Everything in this lifting tool hangs from one upright member between a steel foot below and a steel hanger bar above. The foot's top face is 58 × 30 mm; the bar, 20 mm wide, has its underside 246 mm higher. The load is 640 N, and as the bar is hung from different holes to level the tool, its line can lie up to 40 mm in front of the member's axis or 104 mm behind it. At 156 mm above the foot, two plates clamp a control unit to the front and back, with bolts 6 mm thick and 38 mm apart passing either side. A cable tie with a 5 mm peg is wanted at the front, 17 mm above the foot. Yearly need: 25.

Bending rules here: 640 N × 104 mm = 67 N m, while the straight pull is under 3 MPa. A square tube resists it and gives the clamp plates flat faces, which a round one wouldn't. I take 25 × 25 × 3 mm S355, sawn to 246 mm and welded to foot and bar. Its width leaves 3.5 mm to each clamp bolt.

The tube has a section modulus of about 1,590 mm³, or 42 MPa from bending. At the edge of the hole in the front wall the bending stress rises about threefold, to some 126 MPa, still well below the steel's 355 MPa.

That 5 mm hole does two jobs. Both ends of the tube are closed by welding, so it lets the hot air out; afterwards it holds the cable tie. The stem is painted together with its foot and bar.

The model, in CadQuery:

```python
"""Stem."""

import cadquery as cq

Z_FOOT = 650
FOOT_T = 30
STEM, STEM_WALL, Z_HANGER = 25, 3, 926
Z_TIE = 697
TIE_PEG = 5


def square_tube(side, wall, length):
    bore = cq.Workplane("XY").rect(side - 2 * wall, side - 2 * wall).extrude(length).edges("|Z").fillet(1)
    return cq.Workplane("XY").rect(side, side).extrude(length).edges("|Z").fillet(wall + 1).cut(bore)


# vents the weld, then takes a cable tie
tie_hole = (
    cq.Workplane("XZ", origin=(0, -STEM / 2, Z_TIE - Z_FOOT - FOOT_T))
    .circle(TIE_PEG / 2)
    .extrude(-STEM_WALL)
)

stem = square_tube(STEM, STEM_WALL, Z_HANGER - Z_FOOT - FOOT_T).cut(tie_hole)

result = stem
```
